One rigid piece joins hock and sole of an artificial paw, 50 a year, under 25 N sideways at the floor and 220 N from a stop lug. The hock, 67 mm over the floor, takes a tongue 8.5 mm thick and 20.5 round, leaning 24 degrees toward the toes, whose 12.5 mm radius lug spans 35 degrees behind to 7 ahead of its lower axis; it flexes 15 degrees and extends 10 on an eight-lobed elastic rod, 12.5 over 10.5 mm, one lobe 10 degrees ahead of upright, shut in by caps with 16 mm spigots 0.4 deep. The sole meets a level seam 10 mm up, 8.4 to 41 mm ahead of the hock, with a 60-degree dovetail key 4.4 mm wide and 2.5 high, its nose centred at 32 mm, and two barbs 4 mm square and 0.8 high, starting at 31 mm, 10.5 off centre.

Loads run down the cheeks and shank, so the piece is printed in PETG on its back, with its layers along them. The slot's running faces, cap seats and key slot then stand upright, free of support marks.

The fork's slot is 8.8 mm wide, which leaves the tongue 0.15 mm a side. Its cheeks are 5.7 mm thick, and the slot's floor has 1.2 mm corners against cracking, but not at the rear: under the heel, where the lug swings, they are still square. Before the piece is made they must get the same 1.2 mm round, which clears the lug, whose edges are rounded by 0.8 mm.

Behind, a heel bridges both cheeks and stops the lug in flexion; a step in the slot's floor stops it in extension. Each stop has half a degree to spare for scatter. The heel's face leans away outward, so that the lug bears near its root, where it bends least.

The lobed holes begin with round mouths, so that no edge meets the twisting rod. Cap seats are 16.4 mm across and 0.5 mm deep, with room for glue.

The key's slot is 0.1 mm a side tighter than the key, and 0.2 mm deeper. The barbs' recesses have 0.3 mm of play at each end.

The model, in build123d:

```python
"""Body."""

import functools
import math
from build123d import *

HOCK_Z = 67
PIN_LEAN = 24  # toward the toes; the pin, in the leg above, lies on the tongue's axis
FLEXION, EXTENSION = 15, 10  # travel until the tongue's lug meets the heel, and the step in the fork's floor
STOP_PLAY = 0.5  # degrees more at each stop, for the prints' scatter
RUN_GAP = 0.4  # between the tongue's rim and its seat
SIDE_GAP = 0.15  # between the tongue's running faces and the cheeks, which keep the paw from rocking sideways
LOBES = 8
LOBE_TIP_D, LOBE_ROOT_D, LOBE_TIP_R = 12.4, 10.4, 1.15  # of the holes
LOBE_TURN = 14  # from the pin's line toward the heel, so that a sharp turn bends each cheek's ring between two lobes
MOUTH_D, MOUTH_L, MOUTH_CONE = 12.8, 0.5, 120  # every hole begins round, and a cone leads into its lobes: they notch no face, and no edge meets the twisting core
CAP_T = 3
CAP_SPIGOT_D = 16
CAP_SEAT_Y = 9.6
CAP_SEAT_GAP = 0.2
PAD = [(0, 0), (0, 55), (2, 96), (19, 95), (42, 99), (62, 108), (77, 111), (88, 98), (96, 73), (94, 56), (100, 42), (101, 24), (99, 10), (96, 0)]
PAW = [(0, 0), (0, 55), (2, 96), (19, 95), (42, 99), (62, 108), (77, 111), (88, 97), (95, 72), (96, 58), (99, 42), (101, 24), (99, 10), (96, 0)]
SHANK = [(0, 0), (0, 50), (4, 88), (20, 102), (42, 105), (62, 105), (80, 103), (93, 99), (100, 85), (100, 65), (100, 45), (100, 28), (100, 13), (100, 0)]
HEAD = [(0, 0), (0, 42), (6, 74), (18, 95), (36, 100), (60, 100), (80, 100), (94, 99), (100, 90), (100, 65), (100, 45), (100, 28), (100, 13), (100, 0)]
SOLE_T = 10
SEAM_ROW = (SOLE_T, 8.4, 41, 4.6, 17.1, 0)
BODY_ROWS = [
    SEAM_ROW,
    (14, 7.1, 40.7, 4.5, 17.3, 0),
    (21, 4.7, 37, 4.8, 13.3, 0.2),
    (29, 2.1, 27, 5.3, 9.1, 0.7),
    (36, -0.1, 20.2, 5.6, 8, 1),
    (41, -1.6, 17.2, 6.1, 7.9, 1),
    (48, -3.6, 14.8, 7.1, 8.2, 1),
    (54, -5.7, 13.1, 8.9, 8.8, 1.1),
    (59, -8.6, 11.9, 10.1, 9.7, 1.4),
    (64, -12.7, 11.1, 9.8, 10.5, 1.9),
    (68, -13.3, 10.8, 9.4, 10.7, 2),
    (72, -12.5, 9.6, 8.8, 10.3, 2),
    (75, -10.1, 6.4, 7.2, 9.2, 2),
    (76.6, -3.6, 3, 6.8, 8, 2),
]
HEAD_R, HEAD_W = 10.3, 20.2
BOSS_R, BOSS_EDGE_R = 10.5, 0.5
HEEL_SLOPE = 11  # of the head's top, toward the rear
CREASE = (16.8, 40.6)
SHIN = [(11.4, 60.5), (13, 53.5), CREASE]  # the flat front, x and z
SHIN_TANGENT = 6  # where it leaves the head, degrees above the hock
INSTEP = [CREASE, (17.2, 33), (18.5, 26.4), (22, 20.7), (27.4, 16.3), (33.3, 14.2), (43, 13.6)]
FRONT_LIP_Z = 63.4  # floor of the slot on the front, low enough to clear the tongue and leave a lip that prints, with round corners that don't crack
FORK_R = 1.2  # where a cheek meets the slot's floor or the heel; the lug's sweep and the window's sill are left square
WINDOW_Z = 55.2  # sill of the opening under the heel, where the lug swings
WINDOW_R, STOP_CHAMFER = 1.4, 0.7  # the window's corners beside the heel's stop face, and that face's inner edge, which clears the lug's root
STOP_LEAN = 6  # that face falls away outward, so that the lug bears near its root
FORK_CHAMFER, FORK_CHAMFER_AT = 0.7, 62  # on the cheeks' inner edges, deepest at this angle above the toes' way
FORK_CHAMFER_SHIFT, FORK_CHAMFER_ARC = 2.5, 96  # its centre lies off the hock, so that it runs out at both ends
KEY_NECK, KEY_H, KEY_FLANK, KEY_NOSE_X = 4.4, 2.5, 60, 32  # width on the seam, height, angle of the flanks, centre of the round nose
KEY_GRIP, KEY_HEADROOM = 0.1, 0.2  # a side, and over key and barbs
BARB_X = 31
BARB_Y = 10.5
BARB_L = 4
BARB_W = 4
BARB_H = 0.8
BARB_PLAY = 0.3  # at each end of its recess, so that it drops in as the key's nose seats
TONGUE_T, TONGUE_D = 8.5, 20.5
LUG_R = 12.5
LUG_REAR, LUG_FRONT = -35, 7  # its two stop faces, in degrees from the pin's line toward the toes
EDGE_BREAK = 0.3
SLOT_W = TONGUE_T + 2 * SIDE_GAP
HOCK_SIDE = Plane(origin=(0, 0, HOCK_Z), x_dir=(1, 0, 0), z_dir=(0, -1, 0))


def polar(radius, degrees):
    return radius * math.cos(math.radians(degrees)), radius * math.sin(math.radians(degrees))


def faired(rows, count, sizes=2):
    """Rows at even steps along smooth curves that pass through the given ones without overshoot; the first sizes set the steps."""
    steps = [math.dist(a[:sizes], b[:sizes]) for a, b in zip(rows, rows[1:])]
    rates = [[(v - u) / step for u, v in zip(a, b)] for a, b, step in zip(rows, rows[1:], steps)]
    inner = [[2 * p * q / (p + q) if p * q > 0 else 0 for p, q in zip(a, b)] for a, b in zip(rates, rates[1:])]
    slopes, result = [rates[0], *inner, rates[-1]], []
    for i in range(count):
        run, k = i * sum(steps) / (count - 1), 0
        while k < len(steps) - 1 and run > steps[k]:
            run, k = run - steps[k], k + 1
        t, step = run / steps[k], steps[k]
        result.append([
            (1 + 2 * t) * (1 - t) ** 2 * a + t * (1 - t) ** 2 * step * p + t * t * (3 - 2 * t) * b + t * t * (t - 1) * step * q
            for a, b, p, q in zip(rows[k], rows[k + 1], slopes[k], slopes[k + 1])
        ])
    return result


def skin_section(z, rear, front, rear_half, front_half, outline):
    """A level section of the skin, symmetric about Y = 0."""
    lower = min(math.floor(outline), 1)
    first, second, share = *(PAD, PAW, SHANK, HEAD)[lower + 1:lower + 3], outline - lower
    left = []
    for a, b in zip(first, second):
        along, across = ((u + (v - u) * share) / 100 for u, v in zip(a, b))
        left.append(Vector(rear + (front - rear) * along, across * (rear_half + (front_half - rear_half) * along), z))
    right = [Vector(p.X, -p.Y, z) for p in left[-2:0:-1]]
    poles = right[-1:] + left + right[:-1]
    return Face(Wire([Edge.make_bspline(poles, range(len(poles) + 1), 3, periodic=True)]))


@functools.cache
def lobed_outline(grow=0.0, turn=0.0):
    """Eight round lobes with round valleys between them; grow offsets the outline."""
    half, tip_centre, root = 180 / LOBES, LOBE_TIP_D / 2 - LOBE_TIP_R, LOBE_ROOT_D / 2
    x, y = polar(tip_centre, half)
    valley_r = ((root - x) ** 2 + y ** 2 - LOBE_TIP_R ** 2) / (2 * (LOBE_TIP_R - root + x))
    tip, valley = Vector(tip_centre, 0), Vector(polar(root + valley_r, half))
    flank = tip + (valley - tip).normalized() * (LOBE_TIP_R + grow)
    flank_r, flank_angle = flank.length, math.degrees(math.atan2(flank.Y, flank.X))
    with BuildSketch() as sketch:
        with BuildLine():
            for k in range(LOBES):
                at = turn + 2 * half * k
                ThreePointArc(polar(flank_r, at - flank_angle), polar(LOBE_TIP_D / 2 + grow, at), polar(flank_r, at + flank_angle))
                ThreePointArc(polar(flank_r, at + flank_angle), polar(root + grow, at + half), polar(flank_r, at + 2 * half - flank_angle))
        make_face()
    return sketch.sketch.face()


def lobed_hole(length, turn):
    """A hole for the core, along Z about its middle, with a round mouth at each end."""
    mouth, inside, half = MOUTH_D / 2, LOBE_ROOT_D / 2 - EDGE_BREAK, length / 2
    cone = (mouth - inside) / math.tan(math.radians(MOUTH_CONE / 2))
    with BuildPart() as hole:
        extrude(lobed_outline(0, turn), half, both=True)
        with BuildSketch(Plane.XZ):
            Polygon((inside, half), (inside, half - MOUTH_L - cone), (mouth, half - MOUTH_L), (mouth, half), align=None)
            mirror(about=Plane.XZ)
        revolve(axis=Axis.Z)
    return hole.part


def dovetail(neck, height):
    """The sole's key or its slot, on the seam, from behind the heel to the round nose."""
    with BuildPart() as key:
        with BuildSketch(Plane.XY.offset(SOLE_T)):
            SlotCenterPoint((KEY_NOSE_X / 2, 0), (KEY_NOSE_X, 0), neck)
        extrude(amount=height, taper=KEY_FLANK - 90)
    return key.part


with BuildPart() as body:
    # Foot, shank and heel
    loft([skin_section(*row) for row in faired(BODY_ROWS, 40)])
    # Flat cheeks, and the boss round the hock
    with BuildSketch(HOCK_SIDE.offset(HEAD_W / 2), HOCK_SIDE.offset(-HEAD_W / 2 - CAP_T)):
        Circle(2 * HEAD_R)
    extrude(amount=CAP_T, mode=Mode.SUBTRACT)
    with BuildPart(HOCK_SIDE) as boss:
        Cylinder(BOSS_R, HEAD_W)
        fillet(boss.edges().filter_by(GeomType.CIRCLE), BOSS_EDGE_R)
    # Round of the head, flat shin and instep
    with BuildSketch(Plane.XZ):
        with BuildLine():
            crown, leave = (Vector(0, HOCK_Z) + polar(HEAD_R, a) for a in (90 + HEEL_SLOPE, SHIN_TANGENT))
            heel, sky = crown + polar(HEAD_R, 180 + HEEL_SLOPE), HOCK_Z + 2 * HEAD_R
            head = RadiusArc(crown, leave, HEAD_R)
            Spline(leave, *SHIN, tangents=[head % 1, Vector(SHIN[-1]) - SHIN[-2]])
            Spline(*INSTEP)
            Polyline(INSTEP[-1], (INSTEP[-1][0], sky), (heel.X, sky), heel, crown)
        make_face()
    extrude(amount=HEAD_W, both=True, mode=Mode.SUBTRACT)
    # Fork: the tongue's round seat and its way in along the pin, and the front lip
    seat, reach, sill = TONGUE_D / 2 + RUN_GAP, LUG_R + RUN_GAP, WINDOW_Z - HOCK_Z
    with BuildPart(mode=Mode.SUBTRACT) as slot:
        with BuildSketch(HOCK_SIDE):
            Circle(seat)
            Rectangle(2 * seat, 2 * seat, rotation=-PIN_LEAN, align=(Align.CENTER, Align.MIN))
            with Locations((0, FRONT_LIP_Z - HOCK_Z)):
                Rectangle(2 * seat, seat, align=Align.MIN)
        extrude(amount=SLOT_W / 2, both=True)
        fillet(slot.faces().filter_by(Axis.Y).edges(), FORK_R)
    # The lug's sweep between the stops, the chamfer on the heel's stop, and the window under the heel
    heel_stop = 270 - PIN_LEAN + LUG_REAR - FLEXION - STOP_PLAY
    floor_stop = 270 - PIN_LEAN + LUG_FRONT + EXTENSION + STOP_PLAY
    with BuildSketch(HOCK_SIDE):
        with BuildLine():
            swing = CenterArc((0, 0), reach, heel_stop + FLEXION, floor_stop - heel_stop - FLEXION)
            Polyline(swing @ 1, (0, 0), swing @ 0)
        make_face()
    extrude(amount=SLOT_W / 2, both=True, mode=Mode.SUBTRACT)
    corner, inward = HOCK_SIDE.from_local_coords(polar(seat + STOP_CHAMFER, heel_stop)), HOCK_SIDE.from_local_coords(polar(1, heel_stop + 135)) - HOCK_SIDE.origin
    with BuildSketch(Plane(origin=corner, x_dir=(0, 1, 0), y_dir=inward)):
        RectangleRounded(SLOT_W, 3 * WINDOW_R, WINDOW_R, align=(Align.CENTER, Align.MIN))
    extrude(amount=4 * STOP_CHAMFER, both=True, mode=Mode.SUBTRACT)
    with BuildPart(mode=Mode.SUBTRACT) as window:
        with BuildSketch(HOCK_SIDE):
            bearing, face = Vector(polar(seat + STOP_CHAMFER, heel_stop)), Vector(polar(seat, heel_stop - STOP_LEAN))
            Polygon(bearing - face, bearing + face, (-2 * seat, sill), (-reach / 4, sill), align=None)
        extrude(amount=SLOT_W / 2, both=True)
        fillet(window.edges().group_by(SortBy.LENGTH)[-1], WINDOW_R)
    # Lead-in on the cheeks' inner edges
    centre = HOCK_SIDE.from_local_coords(polar(-FORK_CHAMFER_SHIFT, FORK_CHAMFER_AT))
    start = Plane(origin=centre, x_dir=HOCK_SIDE.from_local_coords(polar(1, FORK_CHAMFER_AT - FORK_CHAMFER_ARC / 2)) - HOCK_SIDE.origin, y_dir=(0, 1, 0))
    edge = HEAD_R + FORK_CHAMFER_SHIFT - FORK_CHAMFER
    with BuildSketch(start):
        Polygon((edge - SLOT_W / 2, 0), (edge + 2 * FORK_CHAMFER, -SLOT_W / 2 - 2 * FORK_CHAMFER), (edge + 2 * FORK_CHAMFER, SLOT_W / 2 + 2 * FORK_CHAMFER), align=None)
    revolve(axis=Axis(centre, HOCK_SIDE.z_dir), revolution_arc=FORK_CHAMFER_ARC, mode=Mode.SUBTRACT)
    # Lobed holes and cap seats
    cheek = CAP_SEAT_Y - SLOT_W / 2
    hole = lobed_hole(cheek, LOBE_TURN - PIN_LEAN)
    add([HOCK_SIDE.offset(side * (SLOT_W + cheek) / 2) * hole for side in (-1, 1)], mode=Mode.SUBTRACT)
    with BuildSketch(HOCK_SIDE.offset(CAP_SEAT_Y), HOCK_SIDE.offset(-CAP_SEAT_Y - CAP_T)):
        Circle(CAP_SPIGOT_D / 2 + CAP_SEAT_GAP)
    extrude(amount=CAP_T, mode=Mode.SUBTRACT)
    # Slot for the sole's key, and the recesses for its barbs
    add(dovetail(KEY_NECK - 2 * KEY_GRIP, KEY_H + KEY_HEADROOM), mode=Mode.SUBTRACT)
    with Locations(*[(BARB_X - BARB_PLAY, side * BARB_Y, SOLE_T) for side in (-1, 1)]):
        Box(BARB_L + 2 * BARB_PLAY, BARB_W + 2 * KEY_HEADROOM, BARB_H + KEY_HEADROOM, align=(Align.MIN, Align.CENTER, Align.MIN), mode=Mode.SUBTRACT)

result = body.part
```
